A palm-sized quadcopter carries its battery cell under its frame, and this part holds it there. The cell is a stick of 18 x 7 mm, about 64 mm long and 13 g. The pilot pushes it in by hand from front or back, and shifts it to trim the balance. Measure from the centre of the frame's flat underside, with y along the cell and z up. The cell's top lies against the frame at z 0. Four round spigots, 2.8 mm across and 0.8 mm high, point down from the frame at x ±12.7 and ±18 on y 0. A screw with a 4.2 mm head seats on each of the inner two. In a hard climb the cell pulls down with 0.5 N, and it must not rattle. The aircraft also lands on this part. Make 1,000 a year.

The cell must slide under a hand's push yet stay pressed to the frame, so the holder itself has to be the spring. I mould it in TPU, which also softens landings.

It is a loop 1 mm thick and 6.6 mm long. Its throat is 18 mm wide at the top, and both mouths flare by 1 mm a side to lead the cell in. A saddle, 14 x 15 mm, rises 1.2 mm from the floor. It leaves 5.8 mm for a 7 mm cell, so the cell rides up its ramp and is pushed against the frame. The saddle is hollow beneath, so that it bends instead of being crushed. I expect about 5 N from it, ten times the pull in a climb, to be tested.

The ears are 1 mm thick on 0.8 mm spigots. The screw heads therefore pinch them by 0.2 mm and stop on the spigots. There is no end stop, because the cell enters from both ends, so a hard crash can throw it out.

CAD program (FreeCAD, mm):

```python
"""Cell holder. A strap under the frame; the cell slides in along y, from either end."""

import math

import FreeCAD as App
import Part
from FreeCAD import Vector

SIDES = (1, -1)
POST_AT = 18  # the outer spigots
ANCHOR_AT = 12.7
SPIGOT_D = 2.8
SPIGOTS = [(s * x, 0) for x in (ANCHOR_AT, POST_AT) for s in SIDES]
CELL_W, CELL_T = 18, 7
STRAP_W, STRAP_T, STRAP_R = 6.6, 1, 1.6
STRAP_TAPER, STRAP_DRAFT = 0.2, 0.1  # the loop narrows toward its floor, across and along the cell
MOUTH, THROAT, LIP_T = 1, 2.6, 0.5  # each mouth is so much wider a side than the throat, and the floor thins to a lip there
BEAD_H, CREST, SADDLE, SADDLE_R = 1.2, 1.6, (14, 15), 4  # the cell rides up a saddle, which presses it against the frame with about 5 N


def mirrored(points):
    """A closed run of points from its half at +x."""
    return [*points, *((-x, *rest) for x, *rest in reversed(points))]


def rounded(corners):
    """A closed wire from its corners, each a point and a radius."""
    runs = []
    for i, (p, r) in enumerate(corners):
        back = (corners[i - 1][0] - p).normalize()
        ahead = (corners[(i + 1) % len(corners)][0] - p).normalize()
        angle = back.getAngle(ahead) / 2
        reach = r / math.tan(angle)
        middle = p + (back + ahead).normalize() * (r / math.sin(angle) - r)
        runs.append((p + back * reach, middle, p + ahead * reach))
    edges = []
    for i, (start, middle, end) in enumerate(runs):
        edges.append(Part.LineSegment(runs[i - 1][2], start).toShape())
        if corners[i][1] > 0:
            edges.append(Part.Arc(start, middle, end).toShape())
    return Part.Wire(edges)


def strap_section(y, wider, floor):
    """The loop and its ears, cut across at y."""
    inner, outer, low = CELL_W / 2 + wider, CELL_W / 2 + wider + STRAP_T, -CELL_T - STRAP_T
    heel = (outer - STRAP_TAPER, low, STRAP_R + STRAP_T)
    armpit = (outer, -STRAP_T, 0.6)
    shoulder = (inner, 0, 0.6 + STRAP_T)
    instep = (inner - STRAP_TAPER, low + floor, STRAP_R + STRAP_T - floor)
    points = mirrored([heel, armpit, (POST_AT, -STRAP_T, 0), (POST_AT, 0, 0), shoulder, instep])
    return rounded([(Vector(x, y, z), r) for x, z, r in points])


def strap_loop(sections):
    """The sections joined up, with true planes for the level faces and the ends of the ears."""
    faces = []
    for face in Part.makeLoft(sections, True, True).Faces:
        if min(face.BoundBox.XLength, face.BoundBox.ZLength) < 1e-3:
            flat = Part.Face(face.OuterWire)
            if flat.normalAt(*flat.ParameterRange[::2]).dot(face.normalAt(*face.ParameterRange[::2])) < 0:
                flat.reverse()
            face = flat
        faces.append(face)
    return Part.Solid(Part.Shell(faces)).removeSplitter()


def strap_saddle(inset):
    """A ramp up and down along the loop's floor, or the hollow under it."""
    low, crest, (wide, long) = -CELL_T - STRAP_T, BEAD_H - CELL_T - inset, SADDLE
    points = mirrored([(long / 2, low - 2, 0), (long / 2, low + LIP_T - inset, 0), (CREST / 2, crest, 3)])
    ramp = Part.Face(rounded([(Vector(-wide, y, z), r) for y, z, r in points]))
    x, y, r = wide / 2 - inset, long / 2 - inset, SADDLE_R - inset
    plan = Part.Face(rounded([(Vector(px, py, low), pr) for px, py, pr in mirrored([(x, -y, r), (x, y, r)])]))
    return ramp.extrude(Vector(2 * wide, 0, 0)).common(plan.extrude(Vector(0, 0, CELL_T)))


def strap_side():
    """The strap's outline from the side."""
    half, low = STRAP_W / 2, -CELL_T - STRAP_T
    points = mirrored([(half - STRAP_DRAFT, low), (half, -STRAP_T), (half, 0)])
    return Part.Face(Part.makePolygon([Vector(-POST_AT, y, z) for y, z in points + points[:1]]))


half, saddle, hollow = STRAP_W / 2, strap_saddle(0), strap_saddle(STRAP_T + 0.2)
sections = [strap_section(*sizes) for sizes in ((-half, MOUTH, LIP_T), (-THROAT / 2, 0, STRAP_T), (THROAT / 2, 0, STRAP_T), (half, MOUTH, LIP_T))]
holder = strap_loop(sections)
holder = holder.common(strap_side().extrude(Vector(2 * POST_AT, 0, 0)))
holder = holder.fuse(saddle).removeSplitter()
holder = holder.cut(hollow)
posts = [Part.makeCylinder(half, STRAP_T, Vector(s * POST_AT, 0, -STRAP_T)) for s in SIDES]
holder = holder.fuse(posts).removeSplitter()
holes = [Part.makeCylinder(SPIGOT_D / 2, 3 * STRAP_T, Vector(x, y, -2 * STRAP_T)) for x, y in SPIGOTS]
holder = holder.cut(holes)

result = holder
Part.show(result)
```
